Job: show the light of two small LEDs behind an indoor quadcopter, and take the push when the battery is plugged in, so that the solder joints don't.

Positions in mm: x left of the centreline, y aft of the craft's centre, z above the floor.

1. The LEDs sit at x ±3.6 on a circuit board's rear edge, y 25, z 32.6 to 33.4, and shine aft.
2. The frame has a boss with a pilot for a 1.4 screw at (0, 30) and a pin 1 across at (0, 27.8), both with seats at z 33.5. Its rear wall ends at y 34.5, top z 31. On that top, a lug 6 wide, centred on x 0, rises to z 32.2.
3. The cover's tail at y 34.5 leaves a gap 11 wide.
4. Two leads, 1.6 thick, one above the other, run to a power socket. Their upright plane passes through (3.3, 35.9), 58 degrees from +x toward +y. The socket's lead face is there, at z 40.1.

Indoor use; 50,000 a year.

Light has to travel from y 25 to the outside, past a screw. Clear, tough plastic can carry it and also take the push of the plug, so the part is tinted PC, injection moulded.

A tongue 9.6 mm wide and 1.1 mm thick goes forward through the cover's 11 mm gap to the screw and pin. Under it run two ribs, 1.1 mm thick, at x ±3.6. Each starts just behind its LED and leads the light aft on either side of the screw. The ribs also stiffen the tongue and rest on the frame's rear wall.

Behind the wall the part widens into a hollow hood with a 1.1 mm wall, ending at y 48.8, where the light shows.

Two prongs stand up on top, in line with the leads. At the leads' height the gap between them is about 1.4 mm, so they pinch the 1.6 mm leads. They end about 0.5 mm short of the socket's face, so the socket soon butts on them when someone pushes the plug in.

The part in CadQuery (millimetres):

```python
"""Tail lens."""

import math
import cadquery as cq

DRAFT = 1
BORE_DRAFT = 0.6
LEAD_IN = 0.3
INSIDE_R = 0.4
CLEAR = 1.6
DOWEL_HOLE = 1.2
WALL = 1
DECK_Z = 31
LENS_BOSS_Y, LENS_DOWEL_Y = 30, 27.8
TAIL_TOP = [(25.3, 34.6), (34.7, 34.6), (41, 33.1), (48.8, 32.5)]
TAIL_PLAN = [(9, 34.7), (11.4, 48.8)]
TAIL_Z, TAIL_WALL, TAIL_RAKE, TONGUE_W = 28.8, 1.1, 1.3, 9.8
TAIL_RIB_X, TAIL_RIB = 3.6, 1.1  # a side-view LED on the board's rear edge shines into each rib
FORK_X, FORK_GAP, FORK_T, FORK_TOP = (-3, -0.45), 1.25, 1.2, 41.9  # behind the power socket
LEAD_HEADING = 58
SOCKET_AT = (3.3, 35.9, 40.1)


def tan(degrees):
    return math.tan(math.radians(degrees))


def both_sides(half):
    """A whole outline from its left half."""
    return [*half, *((-x, y) for x, y in reversed(half))]


def inset(points, by):
    """The polygon with each side moved inward."""
    turn = math.copysign(1, sum(a[0] * b[1] - a[1] * b[0] for a, b in zip(points, points[1:] + points[:1])))
    moved = []
    for before, corner, after in zip(points[-1:] + points[:-1], points, points[1:] + points[:1]):
        u = (cq.Vector(*corner) - cq.Vector(*before)).normalized()
        v = (cq.Vector(*after) - cq.Vector(*corner)).normalized()
        shift = cq.Vector(-u.y - v.y, u.x + v.x) * (turn * by / (1 + u.dot(v)))
        moved.append((corner[0] + shift.x, corner[1] + shift.y))
    return moved


def outline(points, z):
    return cq.Wire.makePolygon([cq.Vector(x, y, z) for x, y in points], close=True)


def drafted(points, start, end, draft=DRAFT):
    """A polygon extruded from start to end along z; it narrows by the draft."""
    narrowed = inset(points, abs(end - start) * tan(draft))
    return cq.Workplane(obj=cq.Solid.makeLoft([outline(points, start), outline(narrowed, end)], True))


def oblong(x0, x1, y0, y1):
    return [(x0, y0), (x1, y0), (x1, y1), (x0, y1)]


def across(profile, half):
    """A side view extruded to both sides."""
    return cq.Workplane("YZ").polyline(profile).close().extrude(half, both=True)


def under_tail(lower=0):
    """All that lies under the tail lens's top."""
    top = [(y, z - lower) for y, z in TAIL_TOP]
    return (
        cq.Workplane("YZ")
        .moveTo(*top[1])
        .threePointArc(top[2], top[3])
        .lineTo(top[3][0], TAIL_Z)
        .lineTo(top[0][0], TAIL_Z)
        .lineTo(*top[0])
        .close()
        .extrude(TAIL_PLAN[1][0] + 1, both=True)
    )


def tail_room():
    (x0, y0), (x1, y1) = TAIL_PLAN
    plan = both_sides([(x0 - TAIL_WALL, TAIL_TOP[0][0] - 1), (x0 - TAIL_WALL, y0), (x1 - TAIL_WALL + 0.15, y1 + 1)])
    return (
        drafted(plan, TAIL_Z, TAIL_TOP[0][1])
        .intersect(under_tail(TAIL_WALL))
        .edges()
        .filter(lambda e: abs(e.Center().x) > TONGUE_W / 2 and e.BoundingBox().zmin > TAIL_Z + 1)
        .fillet(INSIDE_R)
    )


def tail_rib():
    """It leads an LED's light past the screw, stiffens the tongue and rests on the frame's rear wall."""
    (tip, top), (root, _), (end, end_top) = TAIL_TOP[:3]
    side = [(tip, top - 0.5), (tip, DECK_Z), (root + 1, DECK_Z), (end, end_top - TAIL_WALL + 0.1), (root, top - 0.5)]
    return across(side, WALL).intersect(
        drafted(oblong(-TAIL_RIB / 2, TAIL_RIB / 2, tip + 0.15, end + 1), top, DECK_Z, BORE_DRAFT)
    )


def lead_fork():
    """Two prongs that pinch the pigtail's leads; the socket butts on them when the plug goes in."""
    return (
        drafted(oblong(*FORK_X, FORK_GAP / 2, FORK_GAP / 2 + FORK_T), TAIL_TOP[0][1] - 0.9, FORK_TOP, BORE_DRAFT)
        .edges(">Z")
        .edges("<Y")
        .chamfer(LEAD_IN)
        .mirror("XZ", union=True)
    )


def make_tail_lens():
    (tip, top), (x0, y0), (x1, y1) = TAIL_TOP[0], *TAIL_PLAN
    lens = (
        drafted(both_sides([(TONGUE_W / 2, tip), (TONGUE_W / 2, y0), *TAIL_PLAN]), TAIL_Z, top)
        .intersect(under_tail())
        .cut(tail_room())
        .cut(across([(y1 - TAIL_RAKE, TAIL_Z), (y1, TAIL_Z), (y1, TAIL_TOP[-1][1] - TAIL_WALL)], x1 + 1))
    )
    for x in (TAIL_RIB_X, -TAIL_RIB_X):
        lens = lens.union(tail_rib().translate((x, 0, 0)))
    lens = lens.union(cq.Workplane(obj=lead_fork().val().moved(LEAD_PLANE)))
    for y, d in ((LENS_BOSS_Y, CLEAR), (LENS_DOWEL_Y, DOWEL_HOLE)):
        lens = lens.cut(cq.Workplane("XY", origin=(0, y, top)).circle(d / 2).extrude(-TAIL_WALL))
    return lens


LEAD_PLANE = cq.Location((*SOCKET_AT[:2], 0), (0, 0, LEAD_HEADING))

result = make_tail_lens()
```
